Under each hip of a walking trainer the drive box is open, so that the thigh can swing. Behind the gearbox a strip of that opening is never used, and fingers could reach the gears through it. Close it.

Datum: the gearbox's rear face, the box's bottom plane and the inner face of the vertical hip plate. The strip runs rearward to the box's edge at 142 mm. The gearbox's lower rear edge, which lies in the bottom plane, is rounded to a 14 mm radius. The thigh's side passes 60.5 mm from the plate. The plate has M4 threads 11 mm above the bottom, 31 and 71 mm behind the gearbox. The other hip is a mirror image, and one part should serve both.

It has to resist a hand's push only. It comes off for service, lives indoors, and is needed 400 times a year.

Only the hip plate offers a fixing, so the part is an angle: a floor with one upstand screwed to the plate. I cut it from 1.2 mm 5052, which takes a 3 mm outside radius, and fold it once.

The floor reaches 58 mm from the plate and leaves 2.5 mm to the passing thigh. It is 140 mm long, which leaves 1 mm at each end of the strip. The gearbox's rounded edge widens the front gap: the floor's upper edge lies 15 mm behind and 12.8 mm below the rounding's centre, so 19.7 - 14 = 5.7 mm stays open. That is too narrow for an adult's finger, and the nearest gear teeth are over 25 mm beyond it. The upstand is 20 mm high, enough to hold a 4.5 mm hole at 11 mm with metal above it.

Serving both hips decides the hole pattern. Turned end for end, the part puts its holes in reverse order. I therefore make three, one in the middle and one 40 mm to each side. Each hip uses the middle hole and the one nearer the gearbox, and the third stays empty. That avoids a left and a right version.

The model, in OpenSCAD:

```openscad
/* Box floor, as it sits on the right hip. x runs rearward from the part's middle, 71 mm behind the gearbox; y = 0 is the hip plate's inner face, z = 0 the box's bottom. */

$fn = 96;

SKIN = 1.2;
CLEAR_M4 = 4.5;
BOX_BOTTOM = 900;
BOX_OUT = 333;
MOUTH_X = [-25, 197];
MOUTH_Y = [217, 275];
FLOOR_X = [56, MOUTH_X[1] - 1];
FLOOR_RISE = 20;
FLOOR_PITCH = 40;
FLOOR_SCREW_Z = 911;
FLOOR_EDGE = MOUTH_Y[1] - BOX_OUT;
BEND = 2.5 * SKIN;
eps = 0.01;

FLOOR_HOLES = [for (k = [-1, 0, 1]) k * FLOOR_PITCH];  // each hip uses the middle one and the one nearer its gearbox: the first on the right hip, the last on the left

function bend_point(r, a) = [-BEND + r * cos(a), BEND + r * sin(a)];

// The section of the bent strip.
module floor_section() {
    step = 360 / $fn;
    polygon(concat(
        [[FLOOR_EDGE, 0]],
        [for (a = [-90:step:0]) bend_point(BEND, a)],
        [[0, FLOOR_RISE], [-SKIN, FLOOR_RISE]],
        [for (a = [0:-step:-90]) bend_point(BEND - SKIN, a)],
        [[FLOOR_EDGE, SKIN]]
    ));
}

difference() {
    rotate([90, 0, 90])
        linear_extrude(height = FLOOR_X[1] - FLOOR_X[0], center = true)
            floor_section();

    for (x = FLOOR_HOLES)
        translate([x, eps, FLOOR_SCREW_Z - BOX_BOTTOM])
            rotate([90, 0, 0])
                cylinder(d = CLEAR_M4, h = SKIN + 2 * eps);
}
```
